- Ties the tops of a small robot's two side plates together and carries its on-off switch.
- Datum: middle of the bar's top face.
- Side plates: inner faces at x = ±37.5, 3 mm thick, each with a slot 10 × 3.05 mm centred fore and aft.
- Switch: snaps into a 13.6 × 8.6 mm cut-out; its bezel is 15 × 10.5 mm. Body and blades reach 12 mm below the top face.
- Room: a gearbox lies under the middle, from x = −9.4 to 9.4, with its top 11.3 mm below the datum.
- Load: a 14 N press on the switch.
- Dry indoor use, 250 a year.

The switch reaches 12 mm down and the gearbox starts at 11.3 mm, so the switch can't sit in the middle. Its cut-out is centred at x = −18, and the edge nearest the gearbox is at −11.2, which leaves 1.8 mm beside it.

The bar is a flat strip of 3 mm MDF, 75 × 15 mm, cut by laser so that the cut-out is true enough for the switch's catches. One slit tab at each end, 9.8 mm long, is glued into the side plate and ends flush.

The weak section is beside the cut-out, where two strips of 3.2 mm remain. With the ends taken as hinged, 14 N gives 14 × 19.5 × 55.5 / 75 = 202 N mm, and 6.4 × 3² / 6 = 9.6 mm³ makes that 21 MPa. Ordinary thin MDF bears about 23 MPa. A press at the switch's inner end uses up that margin. The glued ends and the bezel's length help, but the press is to be tested.

The part in CadQuery (millimetres):

```python
"""Top bar. Its underside lies on z = 0, so the brief's datum, the middle of the top face, is at z = 3."""

import cadquery as cq

T = 3
TAB_L = 10
TAB_PLAY = 0.2  # a tab is this much shorter than its slot, and is glued in with PVA
TAB_LEAD = 0.5  # lead-in chamfer
SLIT_W, SLIT_L = 2.5, 7
DECK_W = 75
BAR_W = 15
SWITCH_X = -18
CUTOUT_L = 13.6
CUTOUT_W = 8.6

# Slit tabs on both side edges
tabs = (
    cq.Workplane("XY")
    .box(DECK_W + 2 * T, TAB_L - TAB_PLAY, T, centered=(True, True, False))
    .edges("|Z")
    .chamfer(TAB_LEAD)
)
slit_x = DECK_W / 2 + T - SLIT_L / 2
slits = (
    cq.Workplane("XY")
    .pushPoints([(-slit_x, 0), (slit_x, 0)])
    .rect(SLIT_L, SLIT_W)
    .extrude(T)
)

cutout = cq.Workplane("XY").center(SWITCH_X, 0).rect(CUTOUT_L, CUTOUT_W).extrude(T)

bar = (
    cq.Workplane("XY")
    .box(DECK_W, BAR_W, T, centered=(True, True, False))
    .union(tabs)
    .cut(slits)
    .cut(cutout)
)

result = bar
```
